The last gear in each foot drive of a toy robot turns the wheel axle. On the axle's line, zero is the gearbox's parting plane and plus points to the outer wheel. A 9-tooth pinion of module 0.5, 20°, profile shift +0.35, drives it at 11.25 mm centres with a 4:1 reduction; its teeth are free from −2.7 to +2.0 mm. Another gear on the same line ends at −2.3 mm. The lid has a 6.5 mm bore from +2.2 to +3.6 mm in which this gear must run. The outer wheel's hub is pressed on until it touches the gear at +3.9 mm. The axle is 2 mm steel, knurled here. The motor brings 0.04 N·m, but a child dragging the robot can put 0.17 N·m through it. Greased; 240,000 a year, two in each robot.

Dragging, at four times the motor's torque, sets the sizes. The 4:1 step needs 36 teeth, with −0.35 profile shift to suit the pinion at 11.25 mm centres. At 9 mm radius 0.17 N·m is 19 N. A face of 4.1 mm, from −2.1 to +2.0 mm, carries it at about 40 MPa: the negative shift and the backlash leave each tooth 0.79 mm thick at the root, and the load can act 0.9 mm above it. Acetal yields at about 65 MPa, so the teeth hold, with a margin of 1.6.

The axle is thin, so grip needs length. The gear and its journal share one bore, 6 mm long and 1.92 mm wide, pressed over the knurl with a 0.3 mm lead-in at each end. Dragging then shears the plastic there at about 5 MPa.

The journal is 6.4 mm across and runs in the lid with 0.1 mm of play. It ends at +3.9 mm, 0.3 mm beyond the lid, so the wheel stops on the gear and not on the case.

A ring-shaped recess, 2.1 mm deep, leaves a 2 mm web and a rim of about 1.6 mm. Even walls keep the moulded teeth round.

CAD program (build123d, mm):

```python
"""Axle gear."""

import math
from build123d import *

def lean(degrees):
    return math.tan(math.radians(degrees))


def polar(r, degrees, at=(0, 0)):
    return (at[0] + r * math.cos(math.radians(degrees)), at[1] + r * math.sin(math.radians(degrees)))


TAPER = 0.7  # ribs, bosses, pins and bores
GRIP = 0.08
PIN_D = 2
MODULE = 0.5
WHEEL = 36
SHIFT = 0.35
BACKLASH = 0.07
BOX_TOP = 3.6
LAYER = 2.3
FIRST_LAYER = -9
LAST_FACE, LEAD_IN = 4.1, 0.3  # width of the last stage; chamfer of the bores that are pressed
JOURNAL_D = 6.4
HUB_AT = BOX_TOP + 0.3


def post(at, d, z0, z1, draft=TAPER):
    """A round boss, pin or hole: d holds at z0 and narrows toward z1."""
    base, high = Plane((*at, z0), x_dir=(0.8, 0.6, 0), z_dir=(0, 0, z1 - z0)), abs(z1 - z0)
    return Solid.make_cone(d / 2, d / 2 - high * lean(draft), high, base) if draft else Solid.make_cylinder(d / 2, high, base)


def spun(profile, at=(0, 0), side=1):
    """A profile of (radius, height) revolved about Z; its ends are closed to the axis."""
    points = [(0, profile[0][1]), *profile, (0, profile[-1][1])]
    points = [(0.8 * r, 0.6 * r, side * z) for k, (r, z) in enumerate(points) if not k or (r, z) != points[k - 1]]
    return Pos(*at) * Solid.revolve(Face(Wire.make_polygon(points)), 360, Axis.Z)


def solid(shape):
    return Compound(shape) if isinstance(shape, list) else shape


def block(x0, y0, z0, x1, y1, z1):
    return Solid.make_box(abs(x1 - x0), abs(y1 - y0), abs(z1 - z0), Plane((min(x0, x1), min(y0, y1), min(z0, z1))))


def gear_outline(count, module, z, shift=0, more=0):
    """20 degree involute flanks, rounded roots and one tooth on +X, grown all round by more; small pinions have their tips shortened."""
    pitch, involute = count * module / 2, lambda a: math.tan(a) - a
    base, tip, foot = pitch * math.cos(math.radians(20)), pitch + module * (shift + (1 if count > 12 else 0.75)) + more, pitch + module * (shift - 1) + more
    half = lambda r: math.degrees((math.pi / 2 + 2 * shift * lean(20) - BACKLASH / module) / count + involute(math.radians(20)) - involute(math.acos(min(base / r, 1))) + more / base)
    low, edges = max(base, foot), []
    for k in range(count):
        at = lambda r, way, k=k: (*polar(r, 360 * k / count + way * half(r)), z)
        flank = lambda way: [at(r, way) for r in (low, (low + tip) / 2, tip)]
        root = (*polar(foot - 0.27 * module, 360 * (k + 0.5) / count), z)
        edges += [Edge.make_line(at(foot, -1), at(low, -1))] if low > foot else []
        edges += [Edge.make_three_point_arc(*flank(-1)), Edge.make_line(at(tip, -1), at(tip, 1)), Edge.make_three_point_arc(*flank(1)[::-1])]
        edges += [Edge.make_line(at(low, 1), at(foot, 1))] if low > foot else []
        edges.append(Edge.make_three_point_arc(at(foot, 1), root, at(foot, -1, k + 1)))
    return Wire(edges)


def teeth(count, module, z0, z1, shift=0):
    return Solid.extrude(Face(gear_outline(count, module, z0, shift)), (0, 0, z1 - z0))


def press_bore(z0, z1):
    """A bore for a knurled steel shaft, from z0 up to z1, with a lead-in at both ends."""
    r = (PIN_D - GRIP) / 2
    return spun([(r + 0.2, z0 - 1), (r + 0.2, z0), (r, z0 + LEAD_IN), (r, z1 - LEAD_IN), (r + 0.2, z1), (r + 0.2, z1 + 1)])


def pressed(part, z0, z1):
    """Its core pins meet in the middle."""
    for cut, z in ((hollow, z0 - 2), (sink, z1 + 2)):
        cut(part, solid(press_bore(z0, z1) & block(-3, -3, z, 3, 3, (z0 + z1) / 2)))


def feature(part, formed_by, shapes):
    shapes = [s for shape in shapes for s in shape.solids()]
    if shapes:
        add(shapes, mode=Mode.ADD if formed_by == "melt" else Mode.SUBTRACT)
        part.features = [*getattr(part, "features", []), (formed_by, shapes)]


def grow(part, *shapes):
    """Add material."""
    feature(part, "melt", shapes)


def hollow(part, *shapes):
    """Cut from the hidden side."""
    feature(part, "core", shapes)


def sink(part, *shapes):
    """Cut from the side that shows."""
    feature(part, "cavity", shapes)


def done(part, side=1, parting=0):
    piece = part.part
    piece.features, piece.side, piece.parting, piece.slide = part.features, side, parting, getattr(part, "slide", None)
    return piece


def last_gear(part):
    """The wide last wheel, cored out between hub and rim, with its journal."""
    low = FIRST_LAYER + 3 * LAYER
    grow(part, teeth(WHEEL, MODULE, low, low + LAST_FACE, -SHIFT), post((0, 0), JOURNAL_D, 1, HUB_AT, 0))
    hollow(part, solid(post((0, 0), 13.2, low - 0.1, low + LAST_FACE - 2, 1) - post((0, 0), 5.4, low - 1, low + LAST_FACE, -1)))
    return low


with BuildPart() as part:
    low = last_gear(part)
    pressed(part, low, HUB_AT)

result = done(part, 1, low)
```
